Needed: the fourth side of an upright air duct in a sweeper. The duct leads a blower's air down and out under the machine.

Datum: X forward from the rear axle, Y left from the middle, Z up from the road.
- The duct is a three-sided channel of 1.5 mm steel, open toward +Y. The edges of its sides end at Y = 312, with their outer faces at X = 14 and X = 174. Its top is at Z = 915.
- Up to Z = 480 a 4 mm side plate, from Y = 312 outward, already closes it.
- A frame post stands from Y = 316 outward.
- Air pressure up to 500 Pa; damp, dusty air.
- It is never opened. 100 a year.

As the duct is never opened, a flat plate welded on is enough, without flanges, screws or a gasket. It is laser-cut from S235 of the channel's own 1.5 mm, so both edges of the weld heat alike. It also stays 2.5 mm clear of the post.

At 500 Pa the 157 mm between the duct's walls bows by less than 0.1 mm, so it needs no ribs.

The plate is 168 mm wide and runs from Z = 480 to 919. That is 4 mm past the channel at each side and at the top, a ledge on which a fillet weld can lie, and it forgives small errors in the folding. The lower edge has no such lap, because it butts on the side plate's top edge. The two upper corners are rounded to 4 mm.

The part in FreeCAD (millimetres):

```python
"""Duct back. Closes the duct above the side plate.

Drawn flat: X is the brief's X, and Y is its height Z. Z = 0 is the outer face, at the brief's Y = 313.5, and Z points into the duct.
"""

import FreeCAD as App
import Part
from FreeCAD import Vector

DECK_Z = 480
DUCT_X = (14, 174)
DUCT_Z = (380, 915)
DUCT_T = 1.5

(x0, x1), top = DUCT_X, DUCT_Z[1] + 4
back = Part.makeBox(x1 - x0 + 8, top - DECK_Z, DUCT_T, Vector(x0 - 4, DECK_Z, 0))
top_corners = [
    e for e in back.Edges
    if abs(e.BoundBox.ZLength - DUCT_T) < 0.01 and abs(e.CenterOfMass.y - top) < 0.01
    and e.BoundBox.XLength < 0.01
]
back = back.makeFillet(4, top_corners)

result = back
Part.show(result)
```
